In a robot's neck, four of these hold a bearing housing above a base plate, with gears between the two.

Datum: the neck's axis and the plate's top face.
- The housing's underside is 54.5 mm up. Plate and housing both have round seats, 8 mm wide and 1.5 mm deep, 28.5 mm from the axis, at 60°, 120°, 240° and 300°.
- M4 screws come through both seats and reach up to 7.5 mm in.
- The gears' centres may shift by 0.3 mm at most, all fits together.
- A 4 mm pin turns with the neck, 30.5 mm up, and reaches 31 mm from the axis. With the head ahead it points to 180°. Two of the four parts must stop it 46 to 50° either way, against 2.9 N m.
- A gear of 21.3 mm radius turns inside the ring.

Volume: 400 a year.

This pillar is spacer, locator and end stop in one. It is turned from 6061-T6, 57.5 mm long: the 54.5 mm gap plus both seats.

Its 8 mm diameter follows from the stop. Pin and pillar touch when their centres are 6 mm apart, which is 12° at 28.5 mm. The neck therefore turns 48° before it is stopped. The gear passes with 3.2 mm to spare.

The last 3 mm at each end are skimmed to 7.95 mm. That gives 0.05 mm of play in the seats, so the seats place the housing and the looser screws don't. Both ends are faced and tapped M4, 10 mm deep, with a small chamfer.

At the stop, 2.9 N m presses with 104 N near mid-length. Even taken as simply supported, the pillar sees 1.5 N m on 50 mm³, or 30 MPa.

The part in build123d (millimetres):

```python
"""Neck pillar. Both ends are skimmed for their seats.

z is the pillar's own axis, 28.5 from the neck's; z = 0 is the floor of the plate's seat, 1.5 under the plate's top face.
"""

from build123d import *

UP = (Align.CENTER, Align.CENTER, Align.MIN)
PITCH = {2: 0.4, 3: 0.5, 4: 0.7, 5: 0.8, 6: 1, 8: 1.25, 10: 1.5, 12: 1}  # ISO coarse; only M12 has a fine pitch
LEAD_IN = 0.5
BRACE_T = 4
SHOULDER_Z = 1355
BAR = 25
NECK_BASE_Z = SHOULDER_Z + BAR / 2
NECK_SEAT = 1.5
NECK_SEAT_D = 8
NECK_SEAT_PLAY = 0.05
PILLAR_END = 3
NECK_FLOOR = NECK_BASE_Z + BRACE_T - NECK_SEAT
HOUSING_Z = 1426
NECK_PILLAR = (NECK_SEAT_D, HOUSING_Z + NECK_SEAT - NECK_FLOOR, 4, 10)


def tapped_hole(d, depth):
    """A blind thread from z = 0 down, with the drill's run-out under it."""
    core, floor = (d - PITCH[d]) / 2, depth + 2 * PITCH[d]
    with BuildPart(mode=Mode.PRIVATE) as hole:
        with BuildSketch(Plane.XZ):
            Polygon((0, 0), (0, -floor - 0.6 * core), (core, -floor), (core, -depth), (d / 2, -depth), (d / 2, 0), align=None)
        revolve(axis=Axis.Z)
    return hole.part


def pillar(d, length, thread, depth):
    """A round pillar, tapped at both ends."""
    hole = tapped_hole(thread, depth)
    with BuildPart() as turned:
        Cylinder(d / 2, length, align=UP)
        chamfer(turned.edges().filter_by(GeomType.CIRCLE), LEAD_IN)
        with Locations(Pos(0, 0, length), Rot(X=180)):
            add(hole, mode=Mode.SUBTRACT)
    return turned.part


d, length, *thread = NECK_PILLAR
skimmed = pillar(d - NECK_SEAT_PLAY, length, *thread)
with BuildPart() as turned:
    add(skimmed)
    with BuildSketch(Plane.XY.offset(PILLAR_END)):
        Circle(d / 2)
        Circle(d / 2 - 1, mode=Mode.SUBTRACT)
    extrude(amount=length - 2 * PILLAR_END)

result = turned.part
```
